The leg of a toy robot is a parallelogram. The thigh is one bar, and this hidden link is the other; 200,000 a year, two in each robot.

Datum in mm: the upper pivot's axis, with z = 0 on the link's outer face and z toward the robot's middle. The upper pivot is a fixed 6 mm steel rod that comes from the middle and ends at z 1.7. The lower one is a 3 mm steel pin, 59 away and parallel, in the boot. The boot's posts leave the space from z −0.15 to 3.95 round it.

The rod passes through the thigh's inner wall, z 9.2 to 11, in a curved slot 9.5 wide. The link has to stop the leg at ±14° by meeting the ends of that slot, which are shaped for a 9 mm round.

With the robot's whole weight on one toe, the link carries about 60 N along its length, either way. The child also pushes the boots sideways. The pivots are greased and have no bushes.

Steel pins turning in greased plastic, with no bushes, call for acetal. One moulding then serves as bar, bearings and stop.

The bar is 10 mm wide and 3.8 mm thick, which fits between the boot's posts with 0.15 mm on each side. At the lower eye, 60 N on (10 − 3.1) × 3.8 = 26 mm² is 2.3 MPa, so strength is ample. Sideways stiffness matters more. A spine 2.4 mm wide and 2.5 mm high on the inner face roughly doubles it.

At the upper end a 9 mm collar reaches in to z 11, through the thigh's slot. It gives the rod a long bearing that keeps the link from tilting, and its outside meets the slot's ends as the stop.

The rod's bore is blind, with a 1.5 mm floor, so the link covers the end of the rod. It starts at 6.1 mm and opens toward its mouth with 0.55° of draft, and a chamfer there guides the rod in. The lower eye is bored 3.1 mm for the pin.

The model, in CadQuery:

```python
"""Leg link."""

import math
import cadquery as cq

DRAFT = 1.0
PIN_DRAFT = 0.8
LEAD_IN = 0.4  # chamfer of spigots, shaft ends and the holes that take them
THIGH_LENGTH = 59
LINK_X = (-8.8, -5)
LINK_ROD, LINK_COLLAR, LINK_WIDTH, LINK_PIN, LINK_SPINE = 6, 9, 10, 3, (2.4, 2.5)
PIVOT_PLAY = 0.1
THIGH_FLAT = 16


def peg(h0, h1, d, draft=DRAFT):
    """A round pin of diameter d at height h0, which narrows by the draft toward h1."""
    height = abs(h1 - h0)
    end_radius = d / 2 - height * math.tan(math.radians(draft))
    return cq.Solid.makeCone(
        d / 2, end_radius, height, cq.Vector(0, 0, h0), cq.Vector(0, 0, math.copysign(1, h1 - h0))
    )


def lead_in(mouth, way, d):
    """The chamfer of a hole that runs from its mouth that way along the normal."""
    return peg(mouth, mouth + way * (LEAD_IN + 0.2), d + 2 * LEAD_IN, 45)


def make_leg_link():
    """z = 0 is its outer face; its collar lies on z and its eye on +x."""
    thick, reach = LINK_X[1] - LINK_X[0], THIGH_FLAT + LINK_X[1]
    spine_start, spine_end = 3, THIGH_LENGTH - 13

    spine = (
        cq.Workplane("XY", origin=((spine_start + spine_end) / 2, 0, thick))
        .placeSketch(cq.Sketch().rect(spine_end - spine_start, LINK_SPINE[0]).vertices().fillet(1))
        .extrude(LINK_SPINE[1], taper=DRAFT)
    )
    return (
        cq.Workplane("XY")
        .center(THIGH_LENGTH / 2, 0)
        .slot2D(THIGH_LENGTH + LINK_WIDTH, LINK_WIDTH)
        .extrude(thick, taper=DRAFT)
        .union(peg(reach, thick, LINK_COLLAR, -PIN_DRAFT))
        .union(spine)
        .cut(peg(1.5, reach, LINK_ROD + PIVOT_PLAY, -0.55))
        .cut(lead_in(reach, -1, LINK_ROD + 0.2))
        .faces("<Z")
        .workplane(origin=(THIGH_LENGTH, 0, 0))
        .hole(LINK_PIN + PIVOT_PLAY)
    )


result = make_leg_link()
```
